- Outermost insulation of a transformer coil: it separates the primary, on 19.2 V battery cells, from the ferrite core. The core counts as live, since a choke on the 400 V side stands close to it.
- Measured in mm from the coil's middle and axis, the surface to cover is 42.9 in diameter: the primary, 33 long, with a 4 mm insulating margin at each end.
- Bobbin flanges of 43.2 close both ends, 41.4 apart. They rest on a heat pad that should touch the coil too.
- The core's legs stand left and right, 22.35 from the axis and 21.75 wide.
- Two round leads of 9 leave tangentially at the front, 8 above and below the middle. They break through the surface from 20° left to 27° right of front.
- The coil is later potted.
- Two per battery make 60,000 a year.

Only 0.9 lies between the primary and the core's legs, and the coil is already shut in between its flanges. Thin tape wound on in place suits both, so I use polyimide.

- **Three layers, 0.15 in all:** if one has a flaw, two remain. The outside comes to 43.2, level with the flanges, so the coil lies on the heat pad along its length. A thicker wrap would lift the flanges off it. To the core's legs 0.75 is left for resin.
- **Length 41:** the tape covers both margins as well and so reaches 4 past the primary at each end. Bare copper is not left facing a leg at the edge.
- **Slits:** the tape is slit round the two leads, with openings up to 9 wide. They lie at the front and end about 12 round the surface from the nearest leg, so the tape is whole where the core is close.

The model, in build123d:

```python
"""Primary wrap. Three layers of tape over the primary and both margins keep it from the core's outer legs."""

from build123d import *

SIDES = (-1, 1)
RIGHT = (1, 0, 0)
REAR = (0, 1, 0)
AC_OFFSET = 8
BOBBIN_WALL = 1.2
BOBBIN_L = 43.8
SECONDARY_D = 33.8
PRIMARY_D = 42.9
WRAP_T = 0.15
TAIL_D, TAIL_L, TAIL_ANGLE = 9, 22, 20
BARRIER_L = BOBBIN_L - 2 * BOBBIN_WALL - 0.4


def seat(at, way):
    """The plane through a point that faces one way."""
    return Plane(at, x_dir=REAR if way[0] else RIGHT, z_dir=way)


def sleeve(outer, inner, length, r=0):
    with BuildPart() as ring:
        with BuildSketch(Plane.XZ), Locations(((outer + inner) / 4, 0)):
            RectangleRounded((outer - inner) / 2, length, r) if r else Rectangle((outer - inner) / 2, length)
        revolve(axis=Axis.Z)
    return ring.part


TAILS = [Plane(Rot(0, 0, -TAIL_ANGLE) * seat((0, -(PRIMARY_D + SECONDARY_D) / 4, side * AC_OFFSET), RIGHT).location) for side in SIDES]


def primary_tails():
    return [Solid.make_cylinder(TAIL_D / 2, TAIL_L, tail) for tail in TAILS]


with BuildPart() as wrap:
    add(sleeve(PRIMARY_D + 2 * WRAP_T, PRIMARY_D, BARRIER_L))
    add(primary_tails(), mode=Mode.SUBTRACT)

result = wrap.part
```
